Design the vacuum chuck that carries 2 inch wafers (50.8 × 0.28 mm, 1.3 g) in a benchtop spin coater. It touches the wafer's back, gets dirty with resist, PGMEA and isopropanol, and must come off by hand for washing.

It rests on a 28 mm flat seat, which is the datum. From the seat rises the spindle's nose, 9.97 mm in diameter and 20 mm high, with vacuum of at least 55 kPa at its tip. An O-ring of 1.5 mm cord lies on it at 3.5 mm, in a groove with a 7.4 mm floor; it should seal and hold the chuck. Two pointed 3 mm pins stand 8 mm high, 10 mm either side of the axis, and the chuck should drop on at any angle.

The cup's neck surrounds it with a 32 mm bore that ends 17.5 mm above the seat. Speed reaches 6,000 rpm, with the wafer up to 1 mm off centre. One per machine makes 100 a year.

Acetal suits a part that touches silicon and is washed in solvent: it is softer than the wafer and needs no coating. At 100 a year it is turned from bar, and the channels and pin holes are milled.

The 28 mm body clears the cup's neck by 2 mm all round. At 21 mm high, its top stands 3.5 mm above the neck. A groove 8 mm wide and 2.5 mm deep leaves a 1.5 mm rim, and the 2 mm gap between rim and neck lets finger nails lift it.

Two ring channels and four spokes, 1.5 mm wide and 0.5 mm deep, spread the vacuum out to 24.5 mm. That holds with 471 mm² × 0.055 MPa = 26 N. With wet friction of 0.1 it resists 2.6 N; the wafer pulls with 0.0013 × 0.001 × 628² = 0.5 N.

The 10 mm bore squeezes the O-ring by 13%. Ten pin holes have 6.5 mm funnels at a pitch of 6.2 mm. They run into each other, so a pin finds no flat to stand on.

CAD program (CadQuery, mm):

```python
"""Chuck. Its lands carry the wafer right up to the nose. Finger nails lift it by the rim, which stands over the cup's neck."""

import cadquery as cq

EDGE = 0.3
PIN_CIRCLE = 20
NOSE_D = 10
CHUCK_D, CHUCK_H = 28, 21  # the small chuck, for wafers to 50.8, lies in the cup's neck
NAIL_GROOVE = (23, 11.5, 8)  # floor diameter, lower flank, width
CHANNEL_CIRCLES, CHANNEL_W, CHANNEL_DEEP, CHANNELS = (16, 23), 1.5, 0.5, 4
PIN_HOLES, PIN_HOLE_D, PIN_HOLE_DEEP, FUNNEL_D, FUNNEL_ANGLE, CHUCK_MOUTH = 10, 3.3, 9, 6.5, 60, 0.6


def vacuum_channels(circles):
    """Ring channels and spokes spread the vacuum under the wafer."""
    floor = cq.Workplane("XY", origin=(0, 0, CHUCK_H - CHANNEL_DEEP))
    channels = cq.Workplane("XY")
    for d in circles:
        ring = floor.circle((d + CHANNEL_W) / 2).circle((d - CHANNEL_W) / 2).extrude(CHANNEL_DEEP)
        channels = channels.add(ring)
    rings = channels.combine()
    for i in range(CHANNELS):
        spoke = (
            floor.center(circles[-1] / 4, 0)
            .rect(circles[-1] / 2, CHANNEL_W)
            .extrude(CHANNEL_DEEP)
            .rotate((0, 0, 0), (0, 0, 1), i * 360 / CHANNELS)
        )
        rings = rings.union(spoke)
    return rings


chuck = (
    cq.Workplane("XZ")
    .polyline(
        [
            (CHUCK_D / 2 - EDGE, 0),
            (CHUCK_D / 2, EDGE),
            (CHUCK_D / 2, CHUCK_H),
            (NOSE_D / 2, CHUCK_H),
            (NOSE_D / 2, CHUCK_MOUTH * 2.5),
            (NOSE_D / 2 + CHUCK_MOUTH, 0),
        ]
    )
    .close()
    .revolve(360, (0, 0, 0), (0, 1, 0))
    .cut(vacuum_channels(CHANNEL_CIRCLES))
)

# The funnels of the pin holes run into each other, so that it seats at any angle.
chuck = (
    chuck.faces("<Z")
    .workplane(origin=(0, 0, 0))
    .polarArray(PIN_CIRCLE / 2, 0, 360, PIN_HOLES)
    .cskHole(PIN_HOLE_D, FUNNEL_D, FUNNEL_ANGLE, depth=PIN_HOLE_DEEP)
)

floor_d, low, wide = NAIL_GROOVE
groove = cq.Workplane("XY", origin=(0, 0, low)).circle(floor_d).circle(floor_d / 2).extrude(wide)

result = chuck.cut(groove)
```
